A handwheel is locked by a sprung pin that the user pulls back with a knob. The barrel holds pin and spring in the wheel, and must also hold the pin back while the wheel is in use.

Datum: the barrel's seat, on a 1.5 mm washer on the hub's front.
- Hub: M10x1 thread right through, ending 15.5 mm behind the datum. A collar beside it leaves 7.8 mm from the barrel's axis.
- Pin: 5.96 mm diameter at the back, 3 mm in front. It must draw back at least 4 mm to free the wheel, and 5.5 mm at most.
- Spring: 5.8 mm outside, 16 mm long when fitted, from −7.5 to +8.5 mm.
- Knob: has a tongue 6 mm wide across its underside, which rests 12.5 mm in front when locked.
- Fitted with a spanner; wet rooms, wet or gloved hands.
- 3,000 a year.

Brass hexagon bar, 12 mm across flats, gives the spanner its grip for nothing, turns easily and does not rust. Its corners reach 6.9 mm from the axis, inside the 7.8 mm allowed.

The back is threaded M10x1 with a relief under the seat. A 6.1 mm bore guides the pin and ends at +8.5 mm, where the spring pushes. From there only a 3.2 mm hole goes on for the pin's thin end.

The front face does the parking. A slot 6.2 mm wide and 5 mm deep takes the knob's tongue when the wheel is locked. Pulled out and turned a quarter, the tongue drops into a second notch, only 0.5 mm deep. That holds the pin back 4.5 mm, more than the 4 mm needed, and the notch keeps the knob from turning back. Clearing the slot takes 5 mm of the 5.5 mm travel.

A 1.5 mm cross hole opens into the spring's room.

The part in OpenSCAD (millimetres):

```openscad
// Lock barrel.

$fn = 96;
eps = 0.01;

LOCK_L = 17.5;
LOCK_AF = 12;
LOCK_THREAD = 15.5;
LOCK_SLOT = 5;
LOCK_SPRING = [-7.5, 8.5];
TONGUE = 6;
LOCK_REST = 0.5;

LOCK_CORNER = LOCK_AF / sqrt(3);
LOCK_BORE = 6.1;
LOCK_EYE = 3.2;
LOCK_RELIEF = [5, 4.3, -2];  // radius, floor, z; runs up to the head
LOCK_PROFILE = [
    [4.3, -LOCK_THREAD],
    [5, 0.7 - LOCK_THREAD],
    [LOCK_RELIEF[0], LOCK_RELIEF[2]],
    [LOCK_RELIEF[1], LOCK_RELIEF[2]],
    [LOCK_RELIEF[1], 0],
    [LOCK_AF / 2 - 0.1, 0],
    [LOCK_AF / 2 - 0.1, 3.5],
    [LOCK_CORNER + 0.1, 4.6]
];
LOCK_VENT = [0, LOCK_AF / 2, 6];
LOCK_VENT_D = 1.5;
LOCK_VENT_DEPTH = 4;

module block(xs, ys, zs) {
    translate([xs[0], ys[0], zs[0]])
        cube([xs[1] - xs[0], ys[1] - ys[0], zs[1] - zs[0]]);
}

module rod(d, z0, z1) {
    translate([0, 0, z0])
        cylinder(d = d, h = z1 - z0);
}

// A hole along +z with its drill point
module drilled(d, depth) {
    r = d / 2;
    rotate_extrude()
        polygon([[0, -eps], [r, -eps], [r, depth], [0, depth + 0.6 * r]]);
}

module barrel() {
    difference() {
        intersection() {
            rotate_extrude()
                polygon(concat(
                    [[0, -LOCK_THREAD]],
                    LOCK_PROFILE,
                    [[LOCK_CORNER + 0.1, LOCK_L], [0, LOCK_L]]
                ));
            translate([0, 0, -LOCK_THREAD - eps])
                cylinder(r = LOCK_CORNER, h = LOCK_THREAD + LOCK_L + 2 * eps, $fn = 6);
        }
        rod(LOCK_BORE, -LOCK_THREAD - eps, LOCK_SPRING[1]);
        rod(LOCK_EYE, 0, LOCK_L + eps);
        block([-TONGUE / 2 - 0.1, TONGUE / 2 + 0.1], [-LOCK_AF, LOCK_AF], [LOCK_L - LOCK_SLOT, LOCK_L + eps]);
        // turned from the slot into this notch, the knob holds the pin back
        block([-LOCK_AF, LOCK_AF], [-TONGUE / 2 - 0.1, TONGUE / 2 + 0.1], [LOCK_L - LOCK_REST, LOCK_L + eps]);
        translate(LOCK_VENT)
            rotate([90, 0, 0])
                drilled(LOCK_VENT_D, LOCK_VENT_DEPTH);
    }
}

barrel();
```
